The rear half of a robot's elbow is a cover over two motors. It must come off for service and keep coolant out.

Looking from behind, zero is the elbow axis's height and the arm's middle plane. The housing's rim runs from 54 mm left to 132 mm right and from 44 mm below to 136 mm above, with every corner but the lower left bevelled by 27 mm. M5 threads are at (112, -24), (112, 116), (-34, 116) and (12, -35). A gasket takes 0.8 mm.

One motor, 40 mm square, centred at (70, 75), reaches 114 mm behind the rim. Another lies across, centred 67 mm behind the rim and 17 mm up: 60 mm square and turned 15 degrees about its length from 16 mm left to 81 mm right, then a round encoder of 54 mm diameter to 109 mm right. From 44 mm left outward stands an ear of radius 55 mm, its axis at height zero and 2 mm behind the rim; leave room for a foam seal round it. We also need a port for a leak test. 400 a year.

A deep tub with bevelled corners and uneven contents suits a casting: A356 in sand, with 4.5 mm walls, then faced, drilled and painted.

The smaller motor sets the depth, as it reaches furthest back. At 122 mm outside, less the wall and with the gasket's 0.8 mm, about 4 mm stays free behind it. The sides draw in by 2.5 mm toward the end, which lets the pattern leave the sand, and the top slopes down a further 18 mm.

The four screws bear 10 mm above the rim, in scallops in the outer wall. They can therefore be short, and their heads are reached from behind. Bosses inside carry them.

The notch for the ear is milled to a radius of 59 mm, 4 mm clear all round and 4 mm clear sideways, for the foam to fill. A tapped M4 hole through the top wall is the test port, and a set screw closes it afterwards.

The part in CadQuery (millimetres):

```python
"""Elbow cover.

Seen from behind, x runs to the right and y up; z runs to the rear from the cover's own rim, which lies 0.8 behind the housing's.
"""

import math
import cadquery as cq

DRAFT = 1
SEATED = 0.8
COVER_WALL, SPOT_FACE = 4.5, 1.5
CLEARANCE = {3: 3.4, 4: 4.5, 5: 5.5, 6: 6.6, 8: 8.4, 10: 11}  # ISO 273, medium; fine for M8
ELBOW_RIGHT, ELBOW_LEFT, ELBOW_BOTTOM, ELBOW_TOP, ELBOW_BEVEL = -132, 54, -44, 136, 27
ELBOW_SEAM = 2
ELBOW_COVER, ELBOW_COVER_DROP = 122, 18  # rear end
EAR = 55
EAR_INSIDE = 44
EAR_GAP = 4


def rounded(*vertices):
    """The corner circles (u, v, r) of an anticlockwise polygon (u, v, fillet)."""
    circles = []
    for k, (u, v, r) in enumerate(vertices):
        here = cq.Vector(u, v)
        before = (here - cq.Vector(*vertices[k - 1][:2])).normalized()
        after = (cq.Vector(*vertices[(k + 1) % len(vertices)][:2]) - here).normalized()
        centre = here + (after - before) * (r / before.cross(after).z)
        circles.append((centre.x, centre.y, r))
    return circles


def normals(circles):
    """The outward normal of the tangent from each circle to the next."""
    found = []
    for (u, v, r), (u2, v2, r2) in zip(circles, circles[1:] + circles[:1]):
        angle = math.atan2(v2 - v, u2 - u) - math.acos((r - r2) / math.hypot(u2 - u, v2 - v))
        found.append(cq.Vector(math.cos(angle), math.sin(angle)))
    return found


def inset(circles, by, least=4):
    """The same outline further in; corners keep a radius of at least `least`."""
    sides, moved = normals(circles), []
    for k, (u, v, r) in enumerate(circles):
        lack = max(least - (r - by), 0)
        shift = (sides[k - 1] + sides[k]) * (lack / (1 + sides[k - 1].dot(sides[k])))
        moved.append((u - shift.x, v - shift.y, r - by + lack))
    return moved


def outline(circles, z=0):
    """A band of arcs and tangents laid anticlockwise round the circles."""
    sides = normals(circles)
    u, v, r = circles[0]
    band = cq.Workplane("XY", origin=(0, 0, z)).moveTo(u + sides[-1].x * r, v + sides[-1].y * r)
    for k, (u, v, r) in enumerate(circles):
        u2, v2, r2 = circles[(k + 1) % len(circles)]
        before, after = sides[k - 1], sides[k]
        start = math.atan2(before.y, before.x)
        turn = (math.atan2(after.y, after.x) - start) % math.tau
        middle = start + turn / 2
        band = (
            band
            .threePointArc((u + r * math.cos(middle), v + r * math.sin(middle)), (u + after.x * r, v + after.y * r))
            .lineTo(u2 + after.x * r2, v2 + after.y * r2)
        )
    return band.close()


def lofted(lower, upper, height):
    """A straight-sided body between two outlines."""
    return cq.Workplane(obj=cq.Solid.makeLoft([outline(lower).val(), outline(upper, height).val()], True))


def scallop(at, angle, radius, z0, z1):
    """The notch in a cover's edge in which a screw head sits."""
    top = radius + (z1 - z0) * math.tan(math.radians(DRAFT))
    return (
        outline([(0, 0, top), (20, 0, top + 3)])
        .extrude(z1 - z0, taper=DRAFT)
        .rotate((0, 0, 0), (1, 0, 0), 180)
        .rotate((0, 0, 0), (0, 0, 1), angle)
        .translate((*at, z1))
    )


ELBOW_SCREWS = [(112, -24), (112, 116), (-34, 116), (12, -35)]  # seen from behind
SCALLOP_ANGLES = [-45, 45, 135, -90]  # toward the nearest edge
SCREW_SEAT = 10


def elbow_section(top=ELBOW_TOP):
    """The housing's cross-section, seen from behind."""
    points = [(-ELBOW_RIGHT, ELBOW_BOTTOM + ELBOW_BEVEL), (-ELBOW_RIGHT, top - ELBOW_BEVEL), (-ELBOW_RIGHT - ELBOW_BEVEL, top),
              (-ELBOW_LEFT + ELBOW_BEVEL, top), (-ELBOW_LEFT, top - ELBOW_BEVEL), (-ELBOW_LEFT, ELBOW_BOTTOM),
              (-ELBOW_RIGHT - ELBOW_BEVEL, ELBOW_BOTTOM)]
    return rounded(*[(u, v, 13) for u, v in points])


rim, end = elbow_section(), inset(elbow_section(ELBOW_TOP - ELBOW_COVER_DROP), 2.5, 13)
deep = ELBOW_COVER - COVER_WALL

room = lofted(inset(rim, COVER_WALL), inset(end, COVER_WALL), deep).faces(">Z").edges().fillet(7)
for u, v in ELBOW_SCREWS:
    far = 11 + deep * math.tan(math.radians(DRAFT))
    room = room.cut(cq.Workplane(obj=cq.Solid.makeCone(11, far, deep, cq.Vector(u, v, 0), cq.Vector(0, 0, 1))))

blank = lofted(rim, end, ELBOW_COVER).faces(">Z").edges().fillet(11)
for at, angle in zip(ELBOW_SCREWS, SCALLOP_ANGLES):
    blank = blank.cut(scallop(at, angle, 6.5, SCREW_SEAT + SPOT_FACE, ELBOW_COVER + 1))

# screw holes and screw seats
cover = (
    blank.cut(room)
    .copyWorkplane(cq.Workplane("XY", origin=(0, 0, SCREW_SEAT + SPOT_FACE)))
    .pushPoints(ELBOW_SCREWS)
    .cboreHole(CLEARANCE[5], 12, SPOT_FACE, SCREW_SEAT + SPOT_FACE)
)

# notch for the J3 ear
ear_notch = (
    cq.Workplane("YZ", origin=(EAR_GAP - EAR_INSIDE - 15, 0, ELBOW_SEAM - SEATED))
    .circle(EAR + EAR_GAP)
    .extrude(15)
)

# test port, M4: closes the port for the leak test
test_port = (
    cq.Workplane("XZ", origin=(-19, ELBOW_TOP - 14 + 1, 80))
    .circle(4 / 2)
    .extrude(COVER_WALL + 2)
)

result = cover.cut(ear_notch).cut(test_port)
```
